This shelf carries a small robot's computer and batteries and passes about 50 N from the deck above down to the drive box; 60 a year, indoors. From the robot's centre (x left, y rearward, mm), M3 fixings lie at: box posts below (±73, ±92); upper posts (±139, −60, 8 and 76); computer posts (78.8, −78.1), (78.8, 54), (−78.7, −78.1) and (−78.7, 76.8); disk (±30.85, 4.4 and 81); a circuit board below (±45.5, −97.5 and −26.5); and counterweight arms below (±147, 20 and 100), which weigh 0.73 kg with their bar. Two live 720 g battery packs, 36 mm wide and 166 mm long, stand at x ±113, centred on y 8, each held by 20 mm straps at y −30 and 46, and leads with plugs of 8 by 16 mm must pass near (58, ±60).

Bare boards and live battery plugs sit close to this shelf, so I want an insulator. ABS sheet of 5 mm can be routed in one setting, outline and holes together, with no bending or coating.

The plate is 304 by 228 mm with 10 mm corners, centred 8 mm to the rear like the packs and upper posts. That leaves 5 mm from the counterweight arms' screws to the edge. All M3 holes are 3.4 mm, which absorbs small errors between so many patterns. The two lead holes are 24 mm, so a plug with an 18 mm diagonal passes beside other wires. Strap slots 3.4 mm wide hug both sides of each pack.

The upper posts stand 66 mm outside the box posts. Half the load there, one pack and half the counterweight, 74 mm outside them, give 25 × 66 + 7 × 40 + 3.6 × 74 = 2,200 N mm. Across the lead holes 180 mm of width remains, so the stress is 2.9 MPa, far below what ABS bears.

CAD program (OpenSCAD, mm):

```openscad
// Lower deck.

$fn = 96;

CLEAR_M3 = 3.4;
BOX_POST_X = 73;
BOX_POST_Y = 92;
DECK = 5;
DECK_W = 304;
DECK_L = 228;
DECK_Y = 8;
DECK_R = 10;
DECK_POST_X = 139;
DECK_POST_PITCH = 68;
LOWER_WIRE_HOLE = 24;
LOWER_WIRE_HOLES = [[58, -60], [58, 60]];
WEIGHT_L = 288;
WEIGHT_ARM_T = 6;
WEIGHT_ARM_SCREW_Y = [20, 100];
PACK_X = 113;
PACK_W = 36;
STRAP_W = 20;
STRAP_SLOT = 3.4;
STRAP_PITCH = 76;
MAINBOARD_Y = 2;
MAINBOARD_HOLES = [[78.8, -80.1], [78.8, 52], [-78.7, -80.1], [-78.7, 74.8]];
DISK_Y = 45;
DISK_PITCH = [61.7, 76.6];
DISK_OFFSET = -2.3;
SERVO_BOARD = [100, 80];
BOARD_EDGE = 4.5;
SERVO_BOARD_Y = -62;
SIDES = [1, -1];
eps = 0.01;

function corners(width, length, x = 0, y = 0) =
    [for (i = SIDES, j = [-1, 1]) [x + i * width / 2, y + j * length / 2]];

function board_holes(size, y = 0) =
    corners(size[0] - 2 * BOARD_EDGE, size[1] - 2 * BOARD_EDGE, y = y);

BOX_POSTS = corners(2 * BOX_POST_X, 2 * BOX_POST_Y);
DECK_POST_Y = [for (k = [-1, 0, 1]) DECK_Y + k * DECK_POST_PITCH];
DECK_POSTS = [for (s = SIDES, y = DECK_POST_Y) [s * DECK_POST_X, y]];
BOARD_POSTS = [for (p = MAINBOARD_HOLES) p + [0, MAINBOARD_Y]];
DISK_THREADS = corners(DISK_PITCH[0], DISK_PITCH[1], y = DISK_OFFSET);
DISK_HOLES = [for (p = DISK_THREADS) p + [0, DISK_Y]];
STRAPS = corners(2 * PACK_X, STRAP_PITCH, y = DECK_Y);
WEIGHT_ARM_HOLES = [for (s = SIDES, y = WEIGHT_ARM_SCREW_Y) [s * (WEIGHT_L + WEIGHT_ARM_T) / 2, y]];

module rounded_rectangle(width, length, r) {
    offset(r = r)
        square([width - 2 * r, length - 2 * r], center = true);
}

module holes(points, d) {
    for (p = points)
        translate([p[0], p[1], -eps])
            cylinder(d = d, h = DECK + 2 * eps);
}

module strap_slot() {
    translate([0, 0, -eps])
        linear_extrude(DECK + 2 * eps)
            hull()
                for (s = SIDES)
                    translate([0, s * STRAP_W / 2])
                        circle(d = STRAP_SLOT);
}

module lower_deck() {
    difference() {
        translate([0, DECK_Y, 0])
            linear_extrude(DECK)
                rounded_rectangle(DECK_W, DECK_L, DECK_R);

        holes(concat(BOX_POSTS, DECK_POSTS, BOARD_POSTS, DISK_HOLES, WEIGHT_ARM_HOLES,
                     board_holes(SERVO_BOARD, SERVO_BOARD_Y)), CLEAR_M3);
        holes(LOWER_WIRE_HOLES, LOWER_WIRE_HOLE);

        for (p = STRAPS, s = SIDES)
            translate([p[0] + s * (PACK_W + STRAP_SLOT) / 2, p[1], 0])
                strap_slot();
    }
}

lower_deck();
```
